A removable deck panel of 14 mm S355 crosses a service opening above a vehicle's slewing joint. It needs a stiffener there that leaves with the panel, so that a 290 mm slip ring can be lifted out. Datum: the joint's axis and the top of the seat plate.
- The seat plate has a 310 mm round hole on the axis. The stiffener's centreline passes 76 mm to one side of the axis, and its ends rest on the plate.
- The panel's underside is 39 mm above the seat.
- Fixed deck bearers end 185 mm from the axis on one side and 191 mm on the other.
- A terminal box reaches 52 mm from the axis on this side.
- A 7.5 t foot, 100 x 100 mm, may stand right above.
- 160 a year.

Height and span are given, which leaves thickness and grade. A laser-cut bar of S355, 366 x 39 x 20 mm, is welded under the panel. It ends 5 mm short of each fixed bearer, so the panel drops in freely.

At this offset the round hole is at most 280 mm across, so about 40 mm of one end and 46 mm of the other rest on the seat. A foot over the middle gives 73.6/4 x (280 - 50) = 4.2 kN m. The bar alone would fail at over 800 MPa. Welded to the panel it forms a T: with some 130 mm of plate working along, the lower edge sees about 310 MPa against 345 at this thickness, even if no neighbour helps.

At 20 mm thick its inner face is 66 mm from the axis, 14 mm clear of the terminal box.

The part in CadQuery (millimetres):

```python
"""Panel rib. It is welded under a load panel, and its ends stand on the module's seat.

Drawn lying on its side: x runs along it and y up, both from its middle, and z through its thickness from one face.
In place, its middle lies 76 mm to one side of the joint's axis, 3 mm along from it toward the farther bearer, and 19.5 mm above the seat.
"""

import cadquery as cq

HEIGHT = 550
DECK_T = 14
LEDGE_Z = HEIGHT - DECK_T
SEAT_T = 30
SEAT_Z = 470
LAND_DEPTH = 3
SEAT_LOW = SEAT_Z - LAND_DEPTH
SEAT_TOP = SEAT_LOW + SEAT_T
BEARER_T = 20
BEARER_H = LEDGE_Z - SEAT_TOP
HATCH, HATCH_ROOM = 376, 5  # between the short bearers, slip ring and valves come out upward; the load panel's own ribs bridge the gap
size = (HATCH - 2 * HATCH_ROOM, BEARER_H, BEARER_T)

result = cq.Workplane("XY").box(*size, centered=(True, True, False))
```
